Two 4 mm swinging arms carry a driven roller between them at the front of a robot. We need the member that ties the arms together and sets their distance: 243.4 mm between inner faces. Each arm has one 4.5 mm hole for it.

The roller's axis runs parallel, 22 mm away, and carries soft wheels 32 mm in diameter. The roller shaft has only 0.4 mm of end float between the arms' bearings, so the distance matters. Heavy blows land on the roller and go into the arms through its bearings, so this member only sees 75 g balls bouncing up at it. The roller rests on the balls by weight, and a few extra grams here do no harm. Quantity: one a year.

What counts here is length. If the rod is 0.4 mm short the roller's bearings bind, so I face both ends of a bar on the lathe instead of leaving them sawn, and the square ends also hold the arms upright.

The wheels' rims come within 6 mm of the rod's axis. An 8 mm diameter leaves 2 mm of air and still has 2 mm of metal round an M4 thread. 6061 bar is light, about 32 g, and strong enough for bouncing balls.

Each end is tapped M4, 12 mm deep, for one screw through the arm, and has a 0.3 mm chamfer so that no burr lifts it off the arm's face.

CAD program (build123d, mm):

```python
"""Arm rod."""

import math
from functools import cache
from build123d import *

SIDES = (1, -1)  # left, right
M4 = 4
M4_CORE = 3.3
M6_WASHER = (1.6, 12, 6.4)
TAP_DEPTH = 12
TAP_RUN_OUT = 3
BEARING_FLANGE = 1.1
ROD_CHAMFER = 0.3
PLATE_T = 4
INTAKE_Y = 115  # inside of the intake plates
INTAKE_OUT_Y = INTAKE_Y + PLATE_T
ARM_Y = INTAKE_OUT_Y + M6_WASHER[0] + BEARING_FLANGE  # inside of the arms
ROD_D = 8


def outline(points, radius=0):
    """A polygon with rounded corners."""
    turning = sum(a[0] * b[1] - b[0] * a[1] for a, b in zip(points, points[1:] + points[:1]))
    with BuildSketch() as shape:
        Polygon(*(points if turning > 0 else points[::-1]), align=None)
        if radius:
            fillet(shape.vertices(), radius)
    return shape.sketch


def facing(point, normal, x_dir=None):
    return Location(Plane(point, x_dir=x_dir, z_dir=normal))


@cache
def tapped_hole(depth):
    """M4, with the tap drill's run-out and point."""
    end = depth + TAP_RUN_OUT
    with BuildPart() as hole:
        with BuildSketch(Plane.XZ):
            add(outline([(0, 0), (M4 / 2, 0), (M4 / 2, -depth), (M4_CORE / 2, -depth), (M4_CORE / 2, -end),
                         (0, -end - M4_CORE / 2 / math.tan(math.radians(59)))]))
        revolve(axis=Axis.Z)
    return hole.part


def tap(places, depth=TAP_DEPTH):
    with Locations(*places):
        add(tapped_hole(depth), mode=Mode.SUBTRACT)


def both_faces(spots, width):
    """Places on the two flat faces of a profile that is extruded evenly about z = 0."""
    return [facing((*spot, s * width / 2), (0, 0, s)) for spot in spots for s in SIDES]


def tapped_rod(diameter, length, edge=ROD_CHAMFER):
    with BuildPart() as rod:
        Cylinder(diameter / 2, length)
        chamfer(rod.edges().filter_by(GeomType.CIRCLE), edge)
        tap(both_faces([(0, 0)], length))
    return rod.part


@cache
def make_arm_rod():
    return tapped_rod(ROD_D, 2 * ARM_Y)


result = make_arm_rod()
```
